Design the wall between chassis and belt in our robot's two track units. One plate must serve both, turned half round. Positions are along from its middle / up from the glass, in mm.

Belt side: drive axis −250/69.5, with a 43 mm ring passing through and four M5 at 45° on a 52 circle; idler bolt M6 at +250/69.5, travelling −15 to +5; posts at ±140/69.5 with upright 12 × 9 tenons, 3.5 long; roller axles M4 at 0, ±110/34.5; belt cover M4 at 0, ±200/150; 14 mm lead tubes at ±244/151.

Chassis side: tub flange, lying flat up to 55, M4 at ±55, ±165/46; deck flange M4 at ±90, ±270/175; cross members M5 at ±328.5/129 and 182; cable combs at −185, −85, 45, 212/111 and 134, mirrored in the other unit.

Lifting puts 480 N through it. Leads must never reach the belt. Outdoors, wet; 600 a year.

Everything here mounts on one flat wall, so it is a flat plate: 4 mm 6061, laser-cut, 672 long and 168 high, then powder coated. Apart from the mounting holes it is closed, which keeps the leads off the belt.

The thickness suits two neighbours. The posts' 3.5 mm tenons end inside it, so their screws clamp the plate and not the tenon. The M4 countersinks go 2.3 deep and leave a sound edge. The roller screws need those countersinks, because the tub's flange lies flat over them.

The tenon slots have 0.1 mm of play all round, so the posts are placed and clocked by the plate itself. The idler gets a slot 6.6 wide for its 20 mm of travel. These slots and the two holes for the lead tubes are masked before coating: powder lies 0.06 to 0.1 mm thick on each wall, and would take up the play of tenons and tubes.

Sixteen comb holes, each pattern with its mirror image, let the same plate serve either side; eight stay unused. The lower corners are cut off at 45 degrees.

CAD program (CadQuery, mm):

```python
"""Inner plate. A closed wall between the harness and the belt."""

import math
import cadquery as cq

CLEAR = {2.5: 2.9, 3: 3.4, 4: 4.5, 5: 5.5, 6: 6.6, 8: 9}
PLATE = 4
DECK_Z = 190
TUB_X, CHASSIS_Y = 142, 334  # half the width between the inner plates, half the length
TUB_SCREW_YS, TUB_SCREW_Z = (-165, -55, 55, 165), 46
DECK_SCREW_YS, DECK_SCREW_Z = (-270, -90, 90, 270), 175
MEMBER_PORTS = ((328.5, 182), (328.5, 129))
COMB_YS = (-185, -85, 45, 212)
COMB_SCREW_ZS = (111, 134)
PULLEY_Y = 250
BELT_TOOTH = 2.5
BELT_BACK = 2
TREAD = 8
PULLEY_R = 59.55
AXLE_Z = PULLEY_R + BELT_BACK + TREAD
PLATE_Z = 22
COVER_SCREW_YS, COVER_SCREW_Z = (-200, 0, 200), 150
GEARBOX_PCD = 52
HOUSING_RING = (43, 3.8)
TENSION = (-15, 5)  # the idler's travel; slack, it lets the belt's guide over a pulley
POST_Y = 140
TENON = (12, 9, 3.5)
ROLLER_D, ROLLER_YS = 44, (-110, 0, 110)
ROLLER_Z = TREAD + BELT_BACK + BELT_TOOTH + ROLLER_D / 2
LEAD_Y, LEAD_Z, LEAD_HOLE = 244, 151, 14  # the lead tubes cross above the belt, so it comes off without them


def polar(r, angle, centre=(0, 0)):
    return centre[0] + r * math.cos(math.radians(angle)), centre[1] + r * math.sin(math.radians(angle))


# places on the plate, as (y, z)
ROLLER_SPOTS = [(y, ROLLER_Z) for y in ROLLER_YS]
POST_SPOTS = [(s * POST_Y, AXLE_Z) for s in (1, -1)]
COVER_SPOTS = [(y, COVER_SCREW_Z) for y in COVER_SCREW_YS]
TUB_SPOTS = [(y, TUB_SCREW_Z) for y in TUB_SCREW_YS]
DECK_SPOTS = [(y, DECK_SCREW_Z) for y in DECK_SCREW_YS]
MEMBER_SPOTS = [(s * y, z) for s in (1, -1) for y, z in MEMBER_PORTS]
COMB_SPOTS = [(y, z) for y in COMB_YS for z in COMB_SCREW_ZS]
GEARBOX_SPOTS = [polar(GEARBOX_PCD / 2, 45 + 90 * k, (-PULLEY_Y, AXLE_Z)) for k in range(4)]

end = CHASSIS_Y + 2
plate = (
    cq.Workplane("YZ", origin=(TUB_X, 0, 0))
    .polyline([
        (end - 34, PLATE_Z), (end, PLATE_Z + 34), (end, DECK_Z),
        (-end, DECK_Z), (-end, PLATE_Z + 34), (-end + 34, PLATE_Z),
    ])
    .close()
    .extrude(PLATE)
    .edges("|X and (not >Z)").fillet(10)
    .edges("|X and >Z").fillet(3)
)

# the posts' tenons
mortises = (
    cq.Workplane("YZ", origin=(TUB_X, 0, 0))
    .pushPoints(POST_SPOTS)
    .rect(TENON[1] + 0.2, TENON[0] + 0.2)
    .extrude(PLATE)
    .edges("|X").fillet(2)
)
plate = plate.cut(mortises)

# the drive, the lead tubes and the idler's slot
plate = (
    plate
    .pushPoints([(-PULLEY_Y, AXLE_Z)]).circle((HOUSING_RING[0] + 0.5) / 2).cutBlind(PLATE)
    .pushPoints([(-LEAD_Y, LEAD_Z), (LEAD_Y, LEAD_Z)]).circle(LEAD_HOLE / 2 + 0.1).cutBlind(PLATE)
    .pushPoints([(PULLEY_Y + sum(TENSION) / 2, AXLE_Z)])
    .slot2D(TENSION[1] - TENSION[0] + CLEAR[6], CLEAR[6])
    .cutBlind(PLATE)
)

# screw holes
plate = (
    plate
    .pushPoints(GEARBOX_SPOTS + MEMBER_SPOTS).circle(CLEAR[5] / 2).cutBlind(PLATE)
    .pushPoints(TUB_SPOTS + DECK_SPOTS).circle((CLEAR[4] + 0.3) / 2).cutBlind(PLATE)
    .pushPoints([(s * y, z) for s in (-1, 1) for y, z in COMB_SPOTS])  # for either side's combs
    .circle((CLEAR[4] + 0.3) / 2)
    .cutBlind(PLATE)
)

# rollers and cover, with the screw heads on the harness side
plate = (
    plate
    .copyWorkplane(cq.Workplane("ZY", origin=(TUB_X, 0, 0)))
    .pushPoints([(z, y) for y, z in ROLLER_SPOTS + COVER_SPOTS])
    .cskHole(CLEAR[4], 2 * (1.12 * 4 + 0.1), 90)
)

result = plate
```
